- Closes one open end of a casting tray while liquid agarose at 60 °C sets, then comes off by hand, again and again.
- Datum: the tray's end face, at the middle of its top edge.
- Tray end: a U-shaped section 209 mm wide at the top and 38 mm high. Floor and walls are 4 mm thick, and the walls lean in 1° towards the floor. Corner radii are 1.5 mm outside and 0.8 mm inside.
- The gel must begin 5 mm inside the end face, against a flat surface.
- Finger lips on the tray start 15 mm from the end face.
- The tray stands on a bench with both ends closed and must stay level.
- Pushing on or pulling off: at most 40 N.
- Washed in warm water with mild detergent.
- 4,000 a year, two per tray.

Hot gel and repeated squeezing call for a rubber that keeps its spring at 60 °C. I press the dam from EPDM.

A U-shaped groove, 5 mm deep, takes the tray's floor and walls. Its bottom is the stop, so the gel starts 5 mm in. There it is as wide as the wall, 4 mm. Near the mouth it narrows to a crest of 3.6 mm, which squeezes the wall by 0.2 mm a side. Gripping all along the depth would add friction. The mouth opens to 5.2 mm as a lead-in. I expect 30 to 35 N to push it on; this is to be tested.

The block is 220 x 44 x 11 mm. Six millimetres of rubber lie under the tray, the same at both ends, so it stands level.

A hollow in the back gives fingers a hold and leaves 5 mm of rubber behind the gel. The mould parts level with the groove's floor, which keeps flash off the sealing faces.

CAD program (CadQuery, mm):

```python
"""Dam. Lies on its back, with the origin in the middle of it; the brief's datum is at (0, 22, 6), and the tray comes from +Z with its top toward +Y. The groove takes the tray's floor and both walls. It is as wide as they at its bottom, and seals on a crest behind its lead-in."""

from math import radians, tan
import cadquery as cq

DRAFT = 1
GEL_W = 200
TRAY_H = 38
TRAY_T = 4
TRAY_W = GEL_W + 2 * TRAY_T + 1  # at the top of its drafted walls
DAM_L, DAM_H, DAM_T, DAM_GROOVE, DAM_SQUEEZE, DAM_WALL, DAM_LEAD_IN = 220, 44, 11, 5, 0.2, 5, 0.8


def lean(height, angle=DRAFT):
    return height * tan(radians(angle))


def tray_section(inset):
    """The outside of the tray's end, inset all round, with its top on y = 0."""
    x, height = TRAY_W / 2 - inset, TRAY_H - inset
    points = [(-x, 0), (lean(height) - x, -height), (x - lean(height), -height), (x, 0), (-x, 0)]
    return cq.Sketch().polygon(points).vertices("<Y").fillet(1.2).reset()


flank = [(DAM_T - DAM_GROOVE, 0), (DAM_T - DAM_LEAD_IN, DAM_SQUEEZE), (DAM_T, DAM_SQUEEZE - DAM_LEAD_IN)]  # squeeze at height
outside = [tray_section(squeeze).moved(cq.Location((0, DAM_H / 2, z))) for z, squeeze in flank]
inside = [tray_section(TRAY_T - squeeze).moved(cq.Location((0, DAM_H / 2, z))) for z, squeeze in flank]
groove = (
    cq.Workplane("XY").placeSketch(*outside).loft(ruled=True)
    .cut(cq.Workplane("XY").placeSketch(*inside).loft(ruled=True))
)

# finger hollow, which also evens the wall
hollow = (
    cq.Workplane("XY", origin=(0, (DAM_H - TRAY_H + TRAY_T) / 2, 0))
    .placeSketch(
        cq.Sketch()
        .rect(GEL_W - 2 * DAM_WALL, TRAY_H - TRAY_T - 2 * DAM_WALL)
        .vertices()
        .fillet(3)
        .reset()
    )
    .extrude(DAM_T - DAM_WALL, taper=DRAFT)
)

dam = (
    cq.Workplane("XY")
    .box(DAM_L, DAM_H, DAM_T, centered=(True, True, False))
    .edges("|Z")
    .fillet(2)
    .cut(groove)
    .cut(hollow)
)

result = dam
```
